The bowl lines the cold chamber of a centrifuge and catches spills. Heights are from the bench, radii from the rotor axis.

The spinning rotor sweeps to radius 210 and down to height 117. Outside stands a guard ring, inner radius 256, 6 mm thick, top at 285. The deck's underside is at 286, with an opening of radius 236; the bowl's rim is held between ring and deck.

The motor, whose lugs reach radius 115, must lift out upward through the floor. Its top face is at 108, and a rubber boot will close the gap round it. A 6 mm temperature probe goes through the floor at radius 160.

An 8 mm refrigerant tube will be soldered round the outside, over about 130 mm of height. The inside is wiped with water and ethanol and must have no seams. Quantity: 2,500 a year.

No seams, wet cleaning and 2,500 a year point to one deep-drawn piece in stainless steel 304. The sheet is 1 mm, thin enough to pass heat readily to the tube outside.

The inner radius is 226 mm, 16 mm clear of the rotor, and the floor is at 105. The bowl is 181 mm deep. Its blank is about 755 mm across, 1.7 times the bowl's diameter, which is near the limit of a single draw in so thin a sheet.

Generous radii help the metal flow: 35 mm at the floor and 7 mm at the rim. Between them, 139 mm of straight wall is left for the tube. The rim runs out to radius 262, over the full width of the guard ring.

The floor's hole has a radius of 119 mm, 4 mm more than the motor's lugs. It and the 6.2 mm probe hole are pierced after drawing, which would otherwise distort them.

The model, in CadQuery:

```python
"""Bowl."""

from math import cos, radians, sin
import cadquery as cq


def polar(r, angle):
    return r * cos(radians(angle)), r * sin(radians(angle))


DECK_Z = 290
DECK_T = 4
BOWL_R, BOWL_T, BOWL_Z, BOWL_CORNER, BOWL_LIP, BOWL_HOLE = 226, 1, 105, 35, 7, 119  # the motor lifts out through the hole
BOWL_TOP = DECK_Z - DECK_T
GUARD_R, GUARD_T = 256, 6
PROBE_AT = polar(160, 150)
PROBE_HOLE = 6.2

bowl = (
    cq.Workplane("XZ")
    .moveTo(BOWL_HOLE, BOWL_Z)
    .lineTo(BOWL_R - BOWL_CORNER, BOWL_Z)
    .tangentArcPoint((BOWL_R, BOWL_Z + BOWL_CORNER), relative=False)
    .lineTo(BOWL_R, BOWL_TOP - BOWL_LIP)
    .tangentArcPoint((BOWL_R + BOWL_LIP, BOWL_TOP), relative=False)
    .lineTo(GUARD_R + GUARD_T, BOWL_TOP)
    .lineTo(GUARD_R + GUARD_T, BOWL_TOP - BOWL_T)
    .lineTo(BOWL_R + BOWL_LIP, BOWL_TOP - BOWL_T)
    .tangentArcPoint((BOWL_R + BOWL_T, BOWL_TOP - BOWL_LIP), relative=False)
    .lineTo(BOWL_R + BOWL_T, BOWL_Z + BOWL_CORNER)
    .tangentArcPoint((BOWL_R - BOWL_CORNER, BOWL_Z - BOWL_T), relative=False)
    .lineTo(BOWL_HOLE, BOWL_Z - BOWL_T)
    .close()
    .revolve(360, (0, 0, 0), (0, 1, 0))
)

probe_hole = (
    cq.Workplane("XY", origin=(*PROBE_AT, BOWL_Z - 3))
    .circle(PROBE_HOLE / 2)
    .extrude(5)
)

result = bowl.cut(probe_hole)
```
